The normally closed contact needs its moving, current-carrying member: 6 A continuous, with at least 0.2 N on the closed contact.

Datum: rear face of the terminal's upright (y 0), the terminal's centreline (x 0).
- The upright is 1 mm thick and 6.2 mm wide, with two 1.1 mm holes at x ±1.5.
- A silver tip, 3 mm across and 0.6 mm high, is to be carried at y 16.6. It faces +x and meets a fixed tip at x 4.05.
- On a trip, a plastic finger at y 19.1 to 20.5 pushes the member 2.8 mm toward -x.
- A stop button's wedge can also lift it 0.8 mm toward -x, at y 13 to 14.4, from its upper edge.

It must spring back each time. 200,000 a year, in dry cabinet air.

Spring and conductor are one piece here, so the leaf is phosphor bronze, 0.15 mm thick and 4 mm wide. Its foot lies on the terminal. The blade turns off at a right angle with a 0.3 mm inner radius and runs back at x 3.3 to 3.45, which puts the silver tip's dome on x 4.05. It ends at y 20.3, within reach of the finger, with rounded corners.

The drawn shape is the fitted one. The die leaves the free blade leaning 11° toward the fixed contact, about 3.1 mm at the tip. At about 0.07 N/mm this gives 0.2 N.

With the finger at full stroke the leaf is bent 6.5 mm from its free shape. That takes about 0.28 N, and the stress is 0.28 × 19/0.015 = 350 MPa, which calls for spring temper.

Two 1.1 mm holes match the terminal's. Copper rivets set cold don't soften the foot as brazing would. The warming at 6 A through 0.6 mm² remains to be tested.

The part in CadQuery (millimetres):

```python
"""Contact leaf."""

import cadquery as cq

LEAF_T = 0.15
LEAF_W = 4
LEAF_L = 20.3
LEAF_FOOT = 3
LEAF_X = 3.3
RIVET_HOLE = 1.1
RIVET_X = (-1.5, 1.5)

r = 2 * LEAF_T
leaf = (
    cq.Workplane("XY")
    .moveTo(-LEAF_FOOT, 0)
    .lineTo(LEAF_X - r, 0)
    .tangentArcPoint((r + LEAF_T, r + LEAF_T))
    .lineTo(LEAF_X + LEAF_T, LEAF_L)
    .lineTo(LEAF_X, LEAF_L)
    .lineTo(LEAF_X, LEAF_T + r)
    .tangentArcPoint((-r, -r))
    .lineTo(-LEAF_FOOT, LEAF_T)
    .close()
    .extrude(LEAF_W / 2, both=True)
    .edges("|X and >Y")
    .fillet(0.4)
)

rivet_holes = (
    cq.Workplane("XZ")
    .pushPoints([(x, 0) for x in RIVET_X])
    .circle(RIVET_HOLE / 2)
    .extrude(-LEAF_T)
)

result = leaf.cut(rivet_holes)
```
